A dust bin with a fan inside slides out of a cleaning robot each time it is emptied. Your part is the fixed half of one of its two power contacts: 14.4 V, about 1 A.

Datum: the robot's centre, x to the rear, z up from the floor. Your part mounts under a boss whose face is at z = 61.5, with a 2.2 mm screw at x = 38; its head is 4.2 mm across. Behind it, at x = 45.5 to 47.2, a rib hangs down to z = 59.5. A slot through it, 5.4 mm wide, is open up to z = 61.5. The second contact sits 9 mm beside yours.

The bin arrives from the rear. It carries a flat metal face, 6 mm wide, from z = 36 to 46.5. Play puts that face anywhere between x = 52.0 and 53.0. Press on it with at least 0.4 N, but below 1.2 N, or the bin becomes hard to close. A lead is soldered on at the front. Yearly need: 600,000.

The contact has to follow 1 mm of play with nearly constant force, so I want a soft leaf with a large preload. Phosphor bronze conducts and springs well, and a stamped strip of 0.3 × 5 mm passes the 5.4 mm slot.

The foot lies on the boss and reaches 3.5 mm ahead of the screw for the lead. Behind the rib the strip turns down at x = 49.1. At z = 58 a knee leans it 12° toward the bin, to a rounded nose at z = 41. The tip turns away again, so a smooth bend rubs on the bin and not a cut edge.

The knee is formed 12° further than it sits. That puts the free nose 17.4 × (sin 24° - sin 12°) = 3.5 mm further out. Leg and foot together bend at about 0.19 N/mm, so the force stays between 0.6 and 0.8 N over the play. At 0.8 N the root sees 0.8 × 20.3 / 0.075 = 217 MPa, which this strip springs back from.

The model, in CadQuery:

```python
"""Bay contact. A leaf spring, as it sits with the bin back on its catch. Free, its knee is bent 12 degrees further, so the nose presses on the bin's contact. x and z are the robot's; y = 0 is the strip's own middle."""

import cadquery as cq

SIDES = (-1, 1)                                 # left, right
SMALL_CLEAR = 2.4
BAY_X = 48.7
BIN_FACE_X = 52.8
BIN_PLAY = 0.3                                  # between the catch and the deck's rib behind it
CONTACT_W = 5
CONTACT_T = 0.3
CONTACT_SCREW = (38, 61.5)
CONTACT_KNEE, CONTACT_NOSE = (BAY_X + 0.4, 58), (BIN_FACE_X + BIN_PLAY - 0.4, 41)    # x, z of the bay's leaves; the nose is drawn into the bin's contact by the bin's play


def bent(points, t, r):
    """The section of a strip t thick, bent at the inside radius r along a centre line."""
    spots, sides = [cq.Vector(*p) for p in points], ([], [])
    for k, p in enumerate(spots):
        a = (p - spots[k - 1] if k else spots[1] - p).normalized()
        b = (spots[k + 1] - p).normalized() if k + 1 < len(spots) else a
        for side, way in zip(sides, SIDES):
            q = p + cq.Vector((a + b).y, -(a + b).x) * (way * t / 2 / (1 + a.dot(b)))
            side.append((q.x, q.y, (r + t * (way * a.cross(b).z > 0)) * (0 < k < len(spots) - 1)))
    return sides[0] + sides[1][::-1]


CONTACT_LINE = [(CONTACT_SCREW[0] - 3.5, CONTACT_SCREW[1] - CONTACT_T / 2), (CONTACT_KNEE[0], CONTACT_SCREW[1] - CONTACT_T / 2), CONTACT_KNEE, CONTACT_NOSE, (CONTACT_NOSE[0] - 1.6, CONTACT_NOSE[1] - 3)]

section = bent(CONTACT_LINE, CONTACT_T, 3 * CONTACT_T)
contact = cq.Workplane("XZ").polyline([(x, z) for x, z, _ in section]).close().extrude(CONTACT_W / 2, both=True)

# the insides of the bends first, so the strip is never cut through
for x, z, r in sorted(section, key=lambda corner: corner[2]):
    if r:
        contact = contact.edges(cq.selectors.NearestToPointSelector((x, 0, z))).fillet(r)

contact = contact.faces(">Z").workplane(origin=(CONTACT_SCREW[0], 0, CONTACT_SCREW[1])).hole(SMALL_CLEAR)

result = contact
```
